At each end of a height-adjustable table, one of these stands on the base frame and holds two sliding posts. Its outer face is x = 0, its middle y = 0, the floor z = 0. The frame's rails, 160 to 230 mm high, have inner faces at y = ±185. The posts, 90 x 30 mm, stand at x = −5.5 to −95.5 with outer sides at y = ±179.5. Each has M8 threads in that side at x = −46 and, 10 mm lower, x = −66. They are fixed at seven heights 20 mm apart, the upper thread from 311 to 431. The threads are rivet nuts, whose heads stand 0.5 mm proud of the post; once a post is at its height, a 1 mm shim is slipped in between these heads and the wall beside them. The table loads each end with up to 1200 N. Cables pass a 40 mm grommet at y = 75, z = 188. The face also carries a plate on M3 screws, 112 x 54 apart round y = −112, z = 462, and an angle on M4 screws at y = −20 and 32, z = 503. Yearly need: 200.

The posts need a wall behind them and one on each side, so a folded U does the whole job. It is 370 wide, to be welded between the rails, and starts at their underside, z = 160. Its 100 mm flanges cover the posts' full depth. Its top is at 525.

I take S235, 4 mm thick. That leaves 1.5 mm beside each post and 1 mm over its nuts' heads, enough to slide after coating. The shims fill that 1 mm before the screws are tightened, so the flanges aren't bent inward. Four screws share 1200 N, so each hole sees 300 / (8 x 4) = 9 MPa.

Each flange has two rows of seven 9 mm holes, 20 mm apart along the row. The rows are offset by 10 mm like the posts' threads, so two screws hold a post at every height and stop it from tilting. The wall also takes the M3 and M4 threads directly. Everything is cut in the flat blank or tapped, then folded twice.

The model, in FreeCAD:

```python
"""Leg channel."""

import FreeCAD as App
import Part
from FreeCAD import Vector

CLEARANCE = {3: 3.4, 4: 4.5, 5: 5.5, 6: 6.6, 8: 9.0, 10: 11.0, 16: 17.5}
EDGE_BREAK = 0.3  # where a hand meets a piece that isn't tumbled: blanks and tube ends are brushed, turned rims chamfered
RAIL_W = 40
RAIL_H = 70
FRAME_HALF = 225
FRAME_TOP = 230
FRAME_INNER, FRAME_LOW = FRAME_HALF - RAIL_W, FRAME_TOP - RAIL_H
LEG_W = 100
LEG_TOP = 525
LEG_T = 4
LEG_ROWS = ((46, 311), (66, 301))
LEG_PITCH = 20
LEG_HOLES = 7
TYPE_PLATE, TYPE_PLATE_AT, TYPE_PLATE_INSET = (120, 62, 1), (-112, 462), 4
LEDGE_AT, LEDGE_SCREWS = (6, 503), 52  # a small angle at the front channel's top
LEG_SPARE = ((-106, 260), (73, 260))
WAY_Y = 75
WAY_LOW = 188
WAY_D = 40
X = Vector(1, 0, 0)
Y = Vector(0, 1, 0)


def both(size):
    return -size, size


def block(inset, r):
    """The channel's outer block, moved inwards by inset, with its two bends rounded."""
    half = FRAME_INNER - inset
    height = LEG_TOP - FRAME_LOW
    box = Part.makeBox(LEG_W - inset, 2 * half, height, Vector(-LEG_W, -half, FRAME_LOW))
    bends = [e for e in box.Edges if e.BoundBox.ZLength > height - 0.01 and abs(e.CenterOfMass.x + inset) < 0.01]
    return box.makeFillet(r, bends)


def web_holes(d, points):
    """Cylinders through the web at the points (y, z)."""
    return [Part.makeCylinder(d / 2, LEG_T, Vector(-LEG_T, y, z), X) for y, z in points]


def type_plate_holes():
    w, h, t = TYPE_PLATE
    y, z = TYPE_PLATE_AT
    return [(y + v, z + u) for v in both(w / 2 - TYPE_PLATE_INSET) for u in both(h / 2 - TYPE_PLATE_INSET)]


def ledge_holes():
    return [(LEDGE_AT[0] + y, LEDGE_AT[1]) for y in both(LEDGE_SCREWS / 2)]


def leg_channel_holes():
    return web_holes(3, type_plate_holes()) + web_holes(4, ledge_holes()) + web_holes(5, LEG_SPARE)


def is_cut_edge(edge):
    """True for the edges along the sheet's faces, not for those across its wall or where a bend begins."""
    across = abs(edge.Length - LEG_T) < 0.01
    upright = edge.BoundBox.ZLength > LEG_TOP - FRAME_LOW - 0.01
    return not across and not (upright and edge.CenterOfMass.x > -LEG_W + 0.01)


leg = block(0, 2 * LEG_T).cut(block(LEG_T, LEG_T))

holes = [
    Part.makeCylinder(CLEARANCE[8] / 2, 2 * FRAME_INNER, Vector(-x, -FRAME_INNER, z + k * LEG_PITCH), Y)
    for x, z in LEG_ROWS
    for k in range(LEG_HOLES)
]
holes += web_holes(WAY_D, [(WAY_Y, WAY_LOW)])
leg = leg.cut(holes).removeSplitter()

leg = leg.makeChamfer(EDGE_BREAK, [e for e in leg.Edges if is_cut_edge(e)])
leg = leg.cut(leg_channel_holes())

result = leg
Part.show(result)
```
